- The outer half of a robot's index finger: it backs a soft pad and is curled by a strut.
- Datum: joint axis x; y to the back, z to the tip.
- Hinge: two ears 8.6 mm apart, 4.1 mm in radius, with a 2.97 mm pin. Bushes of 4.02 mm outside, 3.8 mm long, with 5.4 x 0.35 mm flanges, run on it.
- Strut: its eye, 3 mm wide, turns on a 1.5 x 8 mm dowel at y = 2.2, z = -4.3 mm. It pushes with up to 130 N.
- A spring 5.6 mm across and 4.2 mm long surrounds the bushes.
- Reach: 33 mm beyond the joint, drooping about 5 mm to the palm side, like a child's finger with a nail.
- The pad needs a rigid bed from about 7 mm beyond the joint to the end.
- Turns about 92° against the ears; must come to a metal stop just past straight, on the arched edge in the first segment's back, 3.8 mm below the joint axis at its sides.
- As light as the load allows. Indoors. 1,000 a year.

Curved skin, a nail and a forked hub would take long to mill, so the tip is investment cast in A356 and painted; only the hub's sides and holes are machined.

Aluminium is enough here. The hub is 8.2 mm wide with a 4.6 mm slot, which leaves two cheeks of 1.8 mm for the strut's dowel. The hole's 0.3 mm chamfer leaves 1.5 mm of each to bear, and 130 N over 2 x 1.5 x 1.5 mm is 29 MPa. The dowel is pressed into a 1.49 mm hole, so that the strut turns and the dowel doesn't wear the casting.

The slot holds both the strut's eye and the spring. The bush flanges stand slightly proud of the hub and take the side load, with 0.1 mm left to each ear.

Under the pad the casting steps in by 1.7 mm to a core that widens right up to the pad's edge, so it leaves the wax die. A tongue at the back reaches 3.5 mm past the joint axis and meets the first segment as the stop. The nail is a shallow recess, 0.3 mm deep.

The model, in build123d:

```python
"""Index tip."""

import math
from functools import cache
from itertools import accumulate
from typing import NamedTuple
from build123d import *

class Finger(NamedTuple):
    knuckle: tuple  # middle of the knuckle shaft
    splay: float  # toward the little finger
    roll: float  # the outer fingers turn their pads inward
    lean: float  # toward the palm side
    first: float  # knuckle to middle joint
    second: float  # middle joint to tip
    curl: float  # how far the tip curves toward the palm side
    travel: float


FINGERS = {
    "Index": Finger((-26.1, 6.3, 84), -6.7, 7, 4.5, 28.5, 33.3, 5.3, 72),
    "Middle": Finger((-8.7, 7, 87.8), -2.7, 1, 5, 33, 37.6, 6.6, 72),
    "Ring": Finger((8.9, 7.4, 86.7), 2, -2, 3, 30, 34.8, 4, 72),
    "Little": Finger((26.3, 6.2, 83.1), 6.8, -8, 4.5, 25.3, 28.4, 5.7, 74),
}
TIP_FULLNESS = 2.7
JOINT_EAR_R = 4.1
JOINT_GAP = 8.6
SEAM = 0.3
SIDE_PLAY = 0.2  # between a cast fork and the bushes in it
PAD_START = 6.8
TIP_PAD_T = 1.7
NAIL_W, NAIL_L, NAIL_DEPTH = 7, 9.7, 0.3
TIP_SLOT, TIP_SLOT_TOP = 4.6, 4
TONGUE_L, TONGUE_ARCH, TONGUE_R = 3.5, (0.9, 10), 0.8  # the tip's tongue in the back of the middle joint: the arch's rise and radius, and its corners
LEVER = (2.2, -4.3)  # y, z of the strut's upper pin from the middle joint
LEVER_PIN_D = 1.5
PIN_D = 3
BUSH_WALL = 0.5
BUSH_FLANGE_T = 0.35
DOWEL_PRESS = 0.01
LEAD_IN = 0.3
HEAD_D = 5.4
HOUSING_W = 11
THUMB_LEVER = (-5.6, 1)
THUMB_EAR_R = 4.7
THUMB_FULLNESS = 2.4
THUMB_GAP, THUMB_SLOT = HOUSING_W + 0.1, 6
THUMB_HUB_W = THUMB_GAP - 2 * SIDE_PLAY
THUMB_TIP_ROWS = [(-6, 8.8, -7.4, 9.3), (0, 8.8, -7.9, 8.7), (5, 8.7, -8.6, 7.6), (10, 8.2, -8.4, 6.2), (15, 7.4, -7.4, 5.5), (20, 5.6, -5.2, 4.9), (23, 3.5, -2.6, 4.1), (24.2, 1.8, -0.6, 3.2), (24.6, 0.6, 0.7, 2.1)]


def polar(r, degrees, about=(0, 0)):
    return about[0] + r * math.cos(math.radians(degrees)), about[1] + r * math.sin(math.radians(degrees))


def tangent(point, r, side, about=(0, 0)):
    """Where a line from point touches the circle of radius r; side 1 is anticlockwise from the point."""
    dx, dy = point[0] - about[0], point[1] - about[1]
    return polar(r, math.degrees(math.atan2(dy, dx) + side * math.acos(r / math.hypot(dx, dy))), about)


def outline(*corners):
    """A face from corners (u, v) or (u, v, radius)."""
    ends = []
    for before, here, after in zip(corners[-1:] + corners[:-1], corners, corners[1:] + corners[:1]):
        p = Vector(*here[:2])
        if len(here) == 2:
            ends.append((p, None, p))
            continue
        a, b = (Vector(*before[:2]) - p).normalized(), (Vector(*after[:2]) - p).normalized()
        half = math.radians(a.get_angle(b)) / 2
        ends.append((p + a * here[2] / math.tan(half), p + (a + b).normalized() * (here[2] / math.sin(half) - here[2]), p + b * here[2] / math.tan(half)))
    edges = []
    for (start, middle, end), following in zip(ends, ends[1:] + ends[:1]):
        if middle is not None:
            edges.append(Edge.make_three_point_arc(start, middle, end))
        if (following[0] - end).length > 1e-6:
            edges.append(Edge.make_line(end, following[0]))
    face = Face(Wire(edges))
    return face if face.normal_at().Z > 0 else -face


def mirrored(*half):
    """Corners of an outline that is the same left and right."""
    return (*half, *((-c[0], *c[1:]) for c in half[::-1]))


def disc(r, at=(0, 0)):
    return Face(Wire.make_circle(r, Plane((*at, 0))))


def merged(*faces):
    return (faces[0] + faces[1:]).faces()[0]


def across(face, width, start=None):
    """A side profile (y, z) drawn out along X, about the middle unless start is given."""
    return Solid.extrude(Plane.YZ.offset(-width / 2 if start is None else start) * face, (width, 0, 0))


def through(face, y0, y1):
    """A front profile (x, z) drawn out along Y."""
    return Solid.extrude(Plane.XZ.offset(-y0) * face, (0, y1 - y0, 0))


def rod(d, start, way, length):
    return Solid.make_cylinder(d / 2, length, Plane(start, z_dir=way))


def cross_rod(d, at=(0, 0), width=40):
    return rod(d, (-width / 2, *at), (1, 0, 0), width)


def lead_in(d, at, way):
    """The chamfer at the mouth of a bore."""
    return Plane(at, z_dir=way) * Solid.make_cone(d / 2 + LEAD_IN, d / 2 - LEAD_IN, 2 * LEAD_IN)


def lead_ins(d, width, at=(0, 0)):
    """Chamfers at both ends of a cross hole."""
    return [lead_in(d, (side * width / 2, *at), (-side, 0, 0)) for side in (1, -1)]


def head_recesses(length, at=(0, 0), d=HEAD_D):
    """Seats at both ends of a cross hole, for screw heads or the flanges of bushes."""
    return [rod(d + 0.2, (side * length / 2, *at), (side, 0, 0), 9) for side in (1, -1)]


def between(rows, stations, s):
    """The row at s, on curves that pass through the given rows and never overshoot them."""
    k = max(0, min(sum(t <= s for t in stations) - 1, len(rows) - 2))
    rate = lambda i: [(v - u) / (stations[i + 1] - stations[i]) for u, v in zip(rows[i], rows[i + 1])]
    slope = lambda i: rate(min(i, len(rows) - 2)) if i in (0, len(rows) - 1) else [2 * p * q / (p + q) if p * q > 0 else 0 for p, q in zip(rate(i - 1), rate(i))]
    h = stations[k + 1] - stations[k]
    t = (s - stations[k]) / h
    return [(1 + 2 * t) * (1 - t) ** 2 * a + t * (1 - t) ** 2 * h * p + t * t * (3 - 2 * t) * b + t * t * (t - 1) * h * q for a, b, p, q in zip(rows[k], rows[k + 1], slope(k), slope(k + 1))]


def evenly(rows, count):
    """Rows at even steps along the skin: a loft through uneven sections bulges."""
    stations = [0, *accumulate(math.hypot(b[0] - a[0], max(abs(v - u) for u, v in zip(a[1:], b[1:]))) for a, b in zip(rows, rows[1:]))]
    return [between(rows, stations, stations[-1] * i / (count - 1)) for i in range(count)]


def oval(a, b, fullness, x=0.0, y=0.0):
    """A closed section, a by b from its middle, in a left and a right half."""
    halves = []
    for side in (1, -1):
        turns = [math.pi * k / 12 for k in range(13)]
        reach = [(abs(math.sin(t)) ** fullness + abs(math.cos(t)) ** fullness) ** (-1 / fullness) for t in turns]
        points = [Vector(x + side * a * r * math.sin(t), y - side * b * r * math.cos(t)) for t, r in zip(turns, reach)]
        speed = side * a * math.pi / 12
        halves.append(Edge.make_spline(points, [Vector(speed, 0), Vector(-speed, 0)], parameters=list(range(13)), scale=False))
    return Wire(halves)


def limb(rows, fullness, count=12):
    """A smooth solid along Z through rows (z, half width, palm side, back)."""
    return Solid.make_loft([Pos(0, 0, z) * oval(w, (y1 - y0) / 2, fullness, y=(y0 + y1) / 2) for z, w, y0, y1 in evenly(rows, count)])


def sunk(rows, depth):
    """The rows of a fingertip, that much under its skin."""
    end = rows[-1][0]
    return [(z - depth * max(0, 1 - (end - z) / 7) ** 2, w - depth * min(1, w / 4.5), y0 + depth * min(1, (y1 - y0) / 8), y1 - depth * min(1, (y1 - y0) / 8)) for z, w, y0, y1 in rows]


def tip_rows(name):
    f = FINGERS[name]
    n, rows = f.second, []
    for z, w, thick in [(-8, 6, 12.8), (0, 5.9, 12.4), (6, 5.8, 11.4), (0.45 * n, 5.7, 10.4), (n - 11, 5.7, 10.4), (n - 6, 5.6, 9.4), (n - 3, 5, 7.6), (n - 1, 3.5, 4.8), (n - 0.2, 1.8, 2.4), (n, 0.6, 0.8)]:
        y = 0.8 - (f.curl + 0.8) * (max(z, 0) / n) ** 2
        rows.append((z, w, y - thick / 2, y + thick / 2))
    return rows


def tongue_end(z, half):
    """The arched end of a tip's tongue, with its round corners, and all above it; seen from the back."""
    return outline((-half, z + 12), (-half, z, TONGUE_R), (0, z + TONGUE_ARCH[0], TONGUE_ARCH[1]), (half, z, TONGUE_R), (half, z + 12))


def pad_zone(name):
    """The side profile of all that a finger's pad covers."""
    if name == "Thumb":
        return outline((2.2, 27), (0.7, 7.6, 2.5), (-10, 3), (-10, 27))
    rows = tip_rows(name)
    line = [((y0 + y1) / 2 + 0.9, z) for z, w, y0, y1 in rows[3:7]]
    start, end = (1.4, PAD_START + 2), (line[-1][0] - 1.9, rows[-1][0] + 2)
    edges = [Edge.make_spline([Vector(*p) for p in (start, *line, end)]), Edge.make_tangent_arc(start, (0, -1), (-0.4, PAD_START + 0.2))]
    return Face(Wire(edges + Wire.make_polygon([(-0.4, PAD_START + 0.2), (-14, PAD_START - 1), (-14, end[1]), end], close=False).edges()))


def tip_form(name):
    return (THUMB_TIP_ROWS, THUMB_FULLNESS) if name == "Thumb" else (tip_rows(name), TIP_FULLNESS)


@cache
def tip_skin(name, depth=0.0):
    rows, fullness = tip_form(name)
    return limb(sunk(rows, depth), fullness, 22)


@cache
def pad_bed(name):
    """The core under a pad; it widens right up to the pad's edge, so that it leaves the die."""
    rows, fullness = tip_form(name)
    return limb([(z, w, y0, y1 + (4.4 if name == "Thumb" else 2.4)) for z, w, y0, y1 in sunk(rows, TIP_PAD_T)], fullness, 22)


def pad_room(name):
    """The recess in a fingertip that its pad fills."""
    return across(pad_zone(name), 24) - pad_bed(name)


def nail(name):
    end, w, length = (THUMB_TIP_ROWS[-1][0], 9, 14) if name == "Thumb" else (FINGERS[name].second, NAIL_W, NAIL_L)
    middle = 2.5 if name == "Thumb" else 2.2 - FINGERS[name].curl
    return through(outline(*mirrored((w / 2, end - length, w * 0.42), (w / 2, end - 1.4, w * 0.3))), middle, 12) - tip_skin(name, NAIL_DEPTH)


def hub_width(name):
    return THUMB_HUB_W if name == "Thumb" else JOINT_GAP - 2 * SIDE_PLAY


def bush_seats(name):
    """Between the seats of a hub's two flanged bushes, which stand proud of it and take the side load."""
    return hub_width(name) + SIDE_PLAY - 2 * BUSH_FLANGE_T


def hub_cuts(name):
    """A tip's hub: its side profile, the room beside it for the ears of the first segment, and the slot for the strut."""
    if name == "Thumb":
        over, shoulder, gap = THUMB_EAR_R + SEAM, (10.5, -0.1), THUMB_SLOT
        front, slot = [(0, 0), tangent((-12, 2.2), over, -1), (-12, 2.2)], [(12, -12), (12, -0.4), (7.2, -0.4), (7.2, 1.8), (-2, 4), (-12, 5)]
        cheek = merged(outline((-12, 6), (-12, 1), tangent((-12, 1), 4, 1), tangent((12, -1.2), 4, -1), (12, -1.2), (12, 6)), disc(4))
    else:
        over, shoulder, gap = JOINT_EAR_R + SEAM, (8, -0.8), TIP_SLOT
        front, slot = [(0, over), (-12, over + 2)], [(4.9, -12), (4.9, TIP_SLOT_TOP, 0.8), (-12, TIP_SLOT_TOP)]
        cheek = outline((-12, 6), (-12, -1), (-5, -1), (-3.4, -6.2, 2.8), (3.5, -6.2, 2), (4.9, -TONGUE_L), (12, -TONGUE_L), (12, 6))
    hub, ears = hub_width(name), merged(outline((-12, -12), (12, -12), (12, shoulder[1]), shoulder, tangent(shoulder, over, 1), *front), disc(over))
    return across(merged(cheek, outline(*mirrored((20, 5), (20, 50)))), 24), [across(ears, 6, hub / 2), across(ears, 6, -hub / 2 - 6)], across(outline((-12, -12), *slot), gap)


def tip_casting(name):
    keep, ears, slot = hub_cuts(name)
    with BuildPart() as part:
        add(tip_skin(name))
        add(keep, mode=Mode.INTERSECT)
        add(slot, mode=Mode.SUBTRACT)
        add(pad_room(name), mode=Mode.SUBTRACT)
        add(nail(name), mode=Mode.SUBTRACT)
        if name != "Thumb":
            corners = outline(*mirrored((8, -8), (8, 1.2 - TONGUE_L))) - tongue_end(-TONGUE_L, hub_width(name) / 2)
            add(through(corners.face(), 4.9, 12), mode=Mode.SUBTRACT)
    return part.part


@cache
def make_tip(name):
    """Fingertip or thumb tip with its nail, a forked hub, and a core under the pad."""
    lever = THUMB_LEVER if name == "Thumb" else LEVER
    with BuildPart() as part:
        add(tip_casting(name))
        add(hub_cuts(name)[1], mode=Mode.SUBTRACT)
        add([cross_rod(PIN_D + 2 * BUSH_WALL), cross_rod(LEVER_PIN_D - DOWEL_PRESS, lever), *head_recesses(bush_seats(name))], mode=Mode.SUBTRACT)
        add(lead_ins(PIN_D + 2 * BUSH_WALL, bush_seats(name)) + lead_ins(LEVER_PIN_D, hub_width(name), lever), mode=Mode.SUBTRACT)
    return part.part


result = make_tip('Index')
```
